Middle section of a servo motor's frame. It holds the stator, carries its heat away and keeps both end shields in line. Positions run from the front end face.

- Front shield: spigot Ø74 × 5. Rear shield: spigot Ø75 × 5, seated 94 mm from the datum.
- Stator pack: Ø75.1 ±0.045, 60 mm long, front end at 25 mm. Along its underside runs a notch 2.4 wide and 1.85 deep.
- The pack must not turn under 7.17 N m, even when hot. Winding loss is about 60 W.
- Four M4 tie screws pass lengthwise on Ø83, at 60° and every 90° from there.
- Four M6 heads, Ø10, stand at the front end on Ø90 at 45° and must stay reachable from behind.
- The shields are 80.4 mm square.
- A flat on top takes a 26 × 50 mm label.
- Dust and damp wiping. 8,000 a year.

The section is the same from end to end, so I extrude it in 6063-T6, with the tie-screw holes already in the profile. The die also gives hollow corners that clear the M6 heads by about 0.75 mm, and grooves that add cooling surface. The top keeps its middle plain for the label.

The extruded bore is 73 mm. One chucking opens it to 74 mm for the first 25 mm and to 75 mm for the rest, so the stator and both spigots share an axis. The 0.5 mm step between them stops the pack.

The pack is shrunk in. Aluminium grows more than steel, so the grip fades with heat. Two holes, 1.98 mm across, go through the 2.5 mm wall underneath, 55 and 82 mm from the front. They take pressed 2 mm pins that reach into the stator's notch and hold the torque if the fit lets go. Black paint protects the outside and helps it to radiate.

CAD program (CadQuery, mm):

```python
"""Housing. z = 0 is its front end face, and y is up.

HOUSING_END, STACK_AT and STATOR_PINS_AT count from the front shield's mounting face, which lies FLANGE_T ahead of that.
"""

import cadquery as cq

FLANGE_T = 10
TIE_CIRCLE = 83
TIE_ANGLE = 60
TIE_HOLE = 4.5
HOUSING, HOUSING_END, CORNER, CORNER_R = 80, 104, 26, 6
GROOVES, GROOVE_W = ((7.5, 1.4), (11.6, 2.4), (15.7, 3), (20.6, 4)), 2.2  # off the middle, deep
EXTRUDED_BORE = 73
FRONT_SPIGOT = 74
STATOR_D = 75
STACK_AT, SHEET_T, SHEETS = 35, 0.5, 120
STACK = SHEETS * SHEET_T
STATOR_PIN = (2, 4)
STATOR_PINS_AT = (STACK_AT + STACK / 2, STACK_AT + STACK - 3)


def motor_outline(across):
    """The square with its corners hollowed out for the mounting screws."""
    half = across / 2
    side = [(half, -CORNER), (half, CORNER), (CORNER, CORNER)]
    return [(x * c - y * s, x * s + y * c) for c, s in ((1, 0), (0, 1), (-1, 0), (0, -1)) for x, y in side]


def housing_profile(length):
    """The extrusion, with its grooves, bore and tie rod holes."""
    body = (
        cq.Workplane("XY")
        .polyline(motor_outline(HOUSING)).close()
        .circle(EXTRUDED_BORE / 2)
        .extrude(length)
    )
    body = (
        body.edges("|Z")
        .filter(lambda e: max(abs(e.Center().x), abs(e.Center().y)) > HOUSING / 2 - 0.01)
        .fillet(1)
    )
    body = (
        body.edges("|Z")
        .filter(lambda e: abs(abs(e.Center().x) - CORNER) < 0.01 and abs(abs(e.Center().y) - CORNER) < 0.01)
        .fillet(CORNER_R)
    )
    for turn in (0, 90, 180, 270):
        for offset, deep in GROOVES[2 if turn == 90 else 0:]:  # the top keeps a flat for the label
            for way in (-1, 1):
                over_tie = way < 0 and offset == GROOVES[-1][0]
                groove = (
                    cq.Workplane("XY")
                    .box(0.6 if over_tie else 2 * deep, GROOVE_W, length, centered=(True, True, False))
                    .edges("|Z").fillet(0.25 if over_tie else 0.7)
                    .translate((HOUSING / 2, way * offset, 0))
                    .rotate((0, 0, 0), (0, 0, 1), turn)
                )
                body = body.cut(groove)
        slots = (
            cq.Workplane("XY")
            .pushPoints([(x, way * CORNER) for x in (34, 37) for way in (-1, 1)])
            .slot2D(1.6, 0.8)
            .extrude(length)
            .rotate((0, 0, 0), (0, 0, 1), turn)
        )
        body = body.cut(slots)
    ties = (
        cq.Workplane("XY")
        .polarArray(TIE_CIRCLE / 2, TIE_ANGLE, 360, 4)
        .circle(TIE_HOLE / 2)
        .extrude(length)
    )
    return body.cut(ties)


length, step, front, rear = HOUSING_END - FLANGE_T, STACK_AT - FLANGE_T, FRONT_SPIGOT / 2, STATOR_D / 2
seats = (
    cq.Workplane("XZ")
    .polyline([
        (0, 0), (front + 0.4, 0), (front, 0.8), (front, step),
        (rear, step), (rear, length - 0.8), (rear + 0.4, length), (0, length),
    ])
    .close()
    .revolve(360, (0, 0), (0, 1))
)
pins = (
    cq.Workplane("XZ", origin=(0, -HOUSING / 2, 0))
    .pushPoints([(0, z - FLANGE_T) for z in STATOR_PINS_AT])
    .circle(STATOR_PIN[0] / 2 - 0.01)
    .extrude(-STATOR_PIN[1])
)

result = housing_profile(length).cut(seats).cut(pins)
```
